- Gripping skin for the end of a motorised finger. It must hold smooth objects and soften knocks.
- It covers a rigid nylon core, z along the finger from the last joint. The covered part runs from z 5.5 to 41.3 mm, about 10.5 mm wide and 10.4 mm deep, and curves toward the palm by about 10 mm at its end.
- Below z 5.5 the core is a hinge and must stay bare.
- The finger segment behind is 14 mm wide. The neighbouring fingers lie 21.5 mm away, centre to centre.
- Up to 10 N on the pad, in any direction, without coming off the core.
- Touched by many people, wiped with disinfectant between users.
- 400 pieces a year.

Grip, frequent wiping and skin contact point to silicone. It is pressed round the core in a small mould, so it takes the core's exact shape and has no gap in which it could creep or turn. Silicone does not bond to bare nylon, so the core is first coated with a primer for silicone, only above z 5.5. The core's curve helps to hold it against a straight pull. How well the silicone grips the nylon must be tested at 10 N.

The wall is 1.7 mm at the sides. The curve thins it to about 1.3 mm on the back of the rounded end and thickens it to 2.2 mm on the pad side there; under the pad at the open end it is 1.5 mm. That is soft enough to give at the pad and thick enough to fill in the mould.

Outside, the tip is 14 mm wide at its fullest, in line with the segment behind, and narrows to 12.6 mm before a rounded end 6 mm deep. It curves 10.7 mm toward the palm, so the pad faces the object when the finger bends.

The open end stops flat at z 5.5, where the hinge begins.

The part in CadQuery (millimetres):

```python
"""Fingertip."""

import math
import cadquery as cq

FINGERS = {  # knuckle x, knuckle z, splay, proximal length, distal length, flexion as it stands
    "index": (31.5, 88, 1.5, 49, 43, 65),
    "middle": (10, 92, 0, 49, 43, 0),
    "ring": (-11.5, 90, -2, 49, 34, 0),
    "little": (-33, 84, -4, 42, 30, 0),
}
TIP_FROM = 5.5
SKIN = 1.7


def section(z, x0, x1, y0, y1, n, mid, count=32):
    points = []
    for k in range(count):
        c, s = math.cos(2 * math.pi * (k + 5) / count), math.sin(2 * math.pi * (k + 5) / count)
        r = (abs(c) ** n + abs(s) ** n) ** (-1 / n)
        points.append(cq.Vector((x0 + x1) / 2 + (x1 - x0) / 2 * r * c, mid + (y1 - mid if s > 0 else mid - y0) * r * s, z))
    return cq.Wire.assembleEdges([cq.Edge.makeSpline(points, periodic=True, parameters=list(range(count + 1)))])


def even(rows, count=22):
    """Rows at even steps, on curves that pass through the given ones and never overshoot them."""
    steps = [math.hypot(b[0] - a[0], max(abs(v - u) for u, v in zip(a[1:5], b[1:5]))) for a, b in zip(rows, rows[1:])]
    rates = [[(v - u) / h for u, v in zip(a, b)] for a, b, h in zip(rows, rows[1:], steps)]
    slopes = [rates[0], *([2 * p * q / (p + q) if p * q > 0 else 0 for p, q in zip(a, b)] for a, b in zip(rates, rates[1:])), rates[-1]]
    out = []
    for i in range(count):
        s, k = i * sum(steps) / (count - 1), 0
        while k < len(steps) - 1 and s > steps[k]:
            s, k = s - steps[k], k + 1
        t, h = s / steps[k], steps[k]
        out.append([(1 + 2 * t) * (1 - t) ** 2 * a + t * (1 - t) ** 2 * h * p + t * t * (3 - 2 * t) * b + t * t * (t - 1) * h * q for a, b, p, q in zip(rows[k], rows[k + 1], slopes[k], slopes[k + 1])])
    return out


def body(rows, wall=0, dome=0, past=(0, 0), bow=0):
    """A smooth solid lofted along Z. wall: the same, so much smaller. dome: the depth of a round far end. past: how far it runs on at each end. bow: how far its end curves toward -Y."""
    start, end = rows[0][0], rows[-1][0]
    rows = [[*r[:6], r[6] if len(r) > 6 else (r[3] + r[4]) / 2] for r in rows]
    near = [(rows[max(k - 1, 0)], rows[min(k + 1, len(rows) - 1)]) for k in range(len(rows))]
    rows = [[r[0], *(r[i] + wall * math.hypot(1, (b[i] - a[i]) / (b[0] - a[0])) * (1 if i % 2 else -1) for i in range(1, 5)), *r[5:]] for r, (a, b) in zip(rows, near)]
    rows[0][0] -= past[0]
    rows[-1][0] += past[1]
    if dome:
        z, x0, x1, y0, y1, n, mid = rows.pop()
        x = (x0 + x1) / 2
        for f in (1, 0.98, 0.93, 0.85, 0.72, 0.55, 0.35, 0.12):
            rows.append([z - dome + (dome - wall) * math.sqrt(1 - f * f), x + (x0 - x) * f, x + (x1 - x) * f, mid + (y0 - mid) * f, mid + (y1 - mid) * f, n, mid])
    sections = []
    for z, x0, x1, y0, y1, n, mid in even(rows):
        sag = bow * ((z - start) / (end - start)) ** 2
        sections.append(section(z, x0, x1, y0 - sag, y1 - sag, n, mid - sag))
    return cq.Workplane(obj=cq.Solid.makeLoft(sections))


def tip_body(finger, wall=0):
    length = FINGERS[finger][4]
    rows = [(TIP_FROM, -6.9, 6.9, -5.6, 6.8, 2.8), (11, -7, 7, -6.8, 7, 2.8), (0.6 * length, -6.8, 6.8, -6.8, 7, 2.6), (length, -6.3, 6.3, -6, 6.4, 2.4)]
    return body(rows, wall, dome=6, past=(bool(wall), 0), bow=length / 4)


finger = "middle"

result = tip_body(finger).cut(tip_body(finger, SKIN))
```
